Please design the rear half of a rail-mounted humidity switch. Datum: centre of the rail's front face, Y up, Z forward.

- Rail: 34.7 to 35.3 mm wide, lips 1 mm thick, mounting plate at Z -7.5. The unit hooks on below and swings home.
- Sliding catch at the upper lip: 12.8 mm over its 1.8 mm thick wings, shoulder at Y 16.8 at rest, 2.4 mm travel upward. Its spring, 4.3 mm in diameter, runs from Y 19.3 to 27.3. The catch's tab, 1.6 mm thick with its front at Z -2.3, runs behind the spring to the top edge and has an eye for the screwdriver at Y 29.3 to 31.7.
- Circuit board: 42 x 59 x 1.6 mm, front face at Z 8.5, pins 1.7 mm out of its back, mains tracks there.
- Cover: 50 x 67 mm outside, 46.4 x 63.4 inside, landing at Z 4. Two barbed tongues, 11 mm wide, reach back to Z 0 at mid-height of the sides; barbs catch at Z 2.

A 4 mm screwdriver enters from the front at the top edge. Load: 100 N from above. V-0, 0 to 60 C, 50,000 a year, one slide in the mould.

The base has to grip three things without screws: rail, board and cover. I mould it in polycarbonate V0, with a deck, pierced at the claws, between the mains tracks and the rail.

Two hooks reach 1.8 mm behind the lower lip, with 1.3 mm slots. The recess is 35.3 mm, so the widest rail just fits, and chamfered heels over the upper edge take the 100 N. Hook slots and catch grooves both run along Y, so one slide forms them. The spring's nest begins 2.4 mm behind the catch and stops it there.

Four claws hold the board with 0.5 mm grip. Slits free each arm down to the skirt: 1.2 mm thick and 7.4 mm long, it strains 1.5 x 1.2 x 0.5 / 7.4² = 1.6%, which polycarbonate stands.

The 4.5 mm rim leaves 0.2 mm round it to the cover, and eight ribs take that up. A sloped gap, 4.4 mm wide, admits the screwdriver.

CAD program (CadQuery, mm):

```python
"""Base."""

import cadquery as cq

WIDTH, HEIGHT, CORNER, INNER_CORNER, ROOT = 50, 67, 2, 1, 0.5
WALL, RIB, DRAFT, PLAY = 1.8, 1.1, 0.75, 0.2
SEAM_Z = 4
EDGE = 0.6
DECK_Z = SEAM_Z - WALL
TONGUE_W = 11
BARB = 0.7
BOARD_W, BOARD_H, BOARD_T, BOARD_Z, BOARD_CORNER = 42, 59, 1.6, 8.5, 0.5
CLAW_Y, CLAW_W, CLAW_T, CLAW_H, CLAW_GRIP = 20, 3.6, 1.2, 3.5, 0.5
CLAW_SLIT = 1  # parts each claw from rim and deck, so that it springs from the skirt
CENTRING_X, CENTRING_Y = 14.5, 26  # ribs through the rim that centre the cover and the board
LEDGE_L, LEDGE_T, LEDGE_X, LEDGE_Y = 3, 1.3, 17, 11  # ribs under the board
RAIL_W, RAIL_SLOT, FOOT_H = 35.3, 1.3, 3.9  # foot for an EN 60715 hat rail 35 x 7.5, which is 34.7 to 35.3 wide
HOOK_X, HOOK_W, HOOK_T, HOOK_REACH, BEARER_X = 13, 7, 2, 1.8, 7  # fixed hooks and the ribs that bear on the rail
HEEL_X, HEEL_L, HEEL_LEAD = 18, 5, 0.8  # heels over the rail's upper edge, which take a load from above off the catch
TRACK_X, TRACK_W, TRACK_L = 6.5, 3.5, 9  # grooved walls that the rail catch slides in
CATCH_Y, CATCH_TRAVEL = 16.8, 2.4  # at rest, a quarter mm inside the narrowest rail
CATCH_HEAD = 2.5
TAB_T = 1.6
EYE_W = 4.4
PRY_LEAD = 0.8  # slope of the gap in the base's skirt, through which a screwdriver from the front reaches the eye in the catch's tab
PUSH_L = 8
NEST_W = 7
TAB_Z, PUSH_Y = TAB_T - FOOT_H, CATCH_Y + CATCH_HEAD
SPRING_D = 4.3
FIT = 0.1


def level(z):
    return cq.Workplane("XY", origin=(0, 0, z))


def rounded(width, height, corner):
    return cq.Sketch().rect(width, height).vertices().fillet(corner)


def rail_slots():
    """The slots in the fixed hooks for the rail's lower lip"""
    return (
        level(0)
        .center(0, -RAIL_W / 2 + (HOOK_REACH + PLAY) / 2)
        .rarray(2 * HOOK_X, 1, 2, 1)
        .rect(HOOK_W + 2 * PLAY, HOOK_REACH + PLAY)
        .extrude(-RAIL_SLOT)
    )


def catch_grooves():
    """The grooves for the rail catch's wings"""
    return (
        cq.Workplane("XZ", origin=(0, RAIL_W / 2 + TRACK_L, 0))
        .center(0, -(WALL + 2 * PLAY) / 2)
        .rarray(2 * TRACK_X - WALL, 1, 2, 1)
        .rect(WALL + PLAY, WALL + 2 * PLAY)
        .extrude(TRACK_L, taper=DRAFT)
    )


def claw_windows():
    """The windows under the claws that hold the board"""
    return (
        level(0)
        .rarray(BOARD_W + 2 * PLAY - WALL, 2 * CLAW_Y, 2, 2)
        .rect(WALL, CLAW_W + 2 * PLAY)
        .extrude(BOARD_Z + FIT, taper=DRAFT)
    )


def claw_slits():
    """The room beside and behind the claws' arms"""
    width = (WIDTH - BOARD_W) / 2 - WALL + CLAW_SLIT
    return (
        level(BOARD_Z)
        .rarray(WIDTH - 2 * WALL + PLAY - width, 2 * CLAW_Y, 2, 2)
        .rect(width, CLAW_W + 2 * CLAW_SLIT)
        .extrude(CLAW_T - BOARD_Z, taper=DRAFT)
    )


def claws():
    """Four spring arms with a barb and a long lead-in."""
    edge, back, skirt, top = BOARD_W / 2, BOARD_W / 2 + PLAY + CLAW_T, (WIDTH - WALL) / 2, BOARD_Z + CLAW_H
    outline = [
        (edge - CLAW_GRIP, 0),
        (skirt, 0),
        (skirt, CLAW_T),
        (back, CLAW_T),
        (back - PLAY, top),
        (edge + FIT, top),
        (edge - CLAW_GRIP, BOARD_Z + BARB),
    ]
    widths = level(0).rarray(1, 2 * CLAW_Y, 1, 2).rect(WIDTH, CLAW_W).extrude(top, taper=DRAFT)
    return (
        cq.Workplane("XZ", origin=(0, HEIGHT / 2, 0))
        .polyline(outline)
        .close()
        .extrude(HEIGHT)
        .edges(cq.selectors.NearestToPointSelector((back, 0, CLAW_T)))
        .fillet(ROOT)
        .intersect(widths)
        .mirror("YZ", union=True)
    )


inset, pocket_x, pocket_y = WALL + PLAY, BOARD_W / 2 + PLAY, BOARD_H / 2 + PLAY
rim_x, ledge_x = WIDTH / 2 - inset, WIDTH / 2 - WALL + BARB - FIT

base = (
    level(SEAM_Z)
    .placeSketch(rounded(WIDTH, HEIGHT, CORNER))
    .extrude(-SEAM_Z, taper=DRAFT)
    .faces("<Z")
    .edges()
    .fillet(EDGE)
)

# hollow back
hollow = (
    level(0)
    .placeSketch(rounded(WIDTH - 2 * WALL, HEIGHT - 2 * WALL, INNER_CORNER))
    .extrude(DECK_Z, taper=DRAFT)
    .faces(">Z")
    .edges()
    .fillet(ROOT)
)
base = base.cut(hollow)

# rim
rim = (
    level(SEAM_Z)
    .placeSketch(rounded(WIDTH - 2 * inset, HEIGHT - 2 * inset, EDGE))
    .extrude(BOARD_Z - SEAM_Z, taper=DRAFT)
)
pocket = (
    level(BOARD_Z)
    .placeSketch(rounded(2 * pocket_x, 2 * pocket_y, BOARD_CORNER))
    .extrude(SEAM_Z - BOARD_Z, taper=DRAFT)
    .faces("<Z")
    .edges()
    .fillet(ROOT / 2)
)
base = base.union(rim).cut(pocket)

# ledges
for dx, dy, count, width, length in (
    (LEDGE_X, 2 * pocket_y + WALL - LEDGE_L, 3, LEDGE_T, LEDGE_L),
    (2 * pocket_x + WALL - LEDGE_L, 2 * LEDGE_Y, 2, LEDGE_L, LEDGE_T),
):
    base = base.union(
        level(SEAM_Z)
        .rarray(dx, dy, count, 2)
        .rect(width, length)
        .extrude(BOARD_Z - BOARD_T - SEAM_Z, taper=DRAFT)
    )

# centring ribs
rib_x, rib_y = WIDTH / 2 - WALL, HEIGHT / 2 - WALL
for dx, dy, width, length in (
    (2 * CENTRING_X, rib_y + BOARD_H / 2, RIB, rib_y - BOARD_H / 2),
    (rib_x + BOARD_W / 2, 2 * CENTRING_Y, rib_x - BOARD_W / 2, RIB),
):
    base = base.union(
        level(SEAM_Z)
        .rarray(dx, dy, 2, 2)
        .rect(width, length)
        .extrude(BOARD_Z - SEAM_Z - ROOT, taper=DRAFT)
    )

base = base.cut(claw_slits()).union(claws())

# notches with a ramp for the cover's tongues
notches = (
    cq.Workplane("XZ", origin=(0, TONGUE_W / 2 + PLAY, 0))
    .polyline(
        [
            (BOARD_W / 2, 0),
            (WIDTH, 0),
            (WIDTH, BOARD_Z),
            (BOARD_W / 2, BOARD_Z),
            (BOARD_W / 2, SEAM_Z),
            (rim_x, SEAM_Z),
            (ledge_x, DECK_Z + BARB),
            (ledge_x, DECK_Z),
            (BOARD_W / 2, DECK_Z),
        ]
    )
    .close()
    .extrude(TONGUE_W + 2 * PLAY)
    .mirror("YZ", union=True)
)
base = base.cut(notches)

# fixed hooks, heels and the catch's track
for x, y, width, length in (
    (HOOK_X, (HOOK_REACH - HOOK_T - RAIL_W) / 2, HOOK_W, HOOK_REACH + HOOK_T),
    (HEEL_X, (RAIL_W + HEEL_L) / 2, WALL, HEEL_L),
    (TRACK_X, (RAIL_W + TRACK_L) / 2, TRACK_W, TRACK_L),
):
    base = base.union(
        level(DECK_Z)
        .pushPoints([(-x, y), (x, y)])
        .rect(width, length)
        .extrude(-DECK_Z - FOOT_H, taper=DRAFT)
    )

# their lead-in for the rail
lead_in = (
    cq.Workplane("YZ", origin=(-WIDTH / 2, RAIL_W / 2, -FOOT_H))
    .polyline([(0, 0), (HEEL_LEAD, 0), (0, 2 * HEEL_LEAD)])
    .close()
    .extrude(WIDTH)
)
base = base.cut(lead_in)

bearers = (
    level(DECK_Z)
    .rarray(2 * BEARER_X, 1, 2, 1)
    .rect(RIB, RAIL_W + 2 * PLAY)
    .extrude(-DECK_Z, taper=DRAFT)
)
base = base.union(bearers)

# nest of the catch spring; its mouth stops the catch
nest_y, nest_l, mouth_w = PUSH_Y + CATCH_TRAVEL, PUSH_L - CATCH_TRAVEL + WALL, SPRING_D + PLAY
nest_sides = (
    level(DECK_Z)
    .center(0, nest_y + nest_l / 2)
    .rarray((NEST_W + mouth_w) / 2, 1, 2, 1)
    .rect((NEST_W - mouth_w) / 2, nest_l)
    .extrude(TAB_Z + PLAY - DECK_Z, taper=DRAFT)
)
nest_end = (
    level(DECK_Z)
    .center(0, nest_y + nest_l - WALL / 2)
    .rect(NEST_W, WALL)
    .extrude(TAB_Z + PLAY - DECK_Z, taper=DRAFT)
)
base = base.union(nest_sides.union(nest_end))

# gap for the screwdriver that draws the catch back
gap = (
    cq.Workplane("YZ", origin=(-EYE_W / 2, HEIGHT / 2, 0))
    .polyline([(0, 0), (0, SEAM_Z), (-PRY_LEAD, DECK_Z), (-2 * WALL, DECK_Z), (-2 * WALL, 0)])
    .close()
    .extrude(EYE_W)
)
base = base.cut(gap)

base = base.cut(rail_slots()).cut(claw_windows()).cut(catch_grooves())

result = base
```
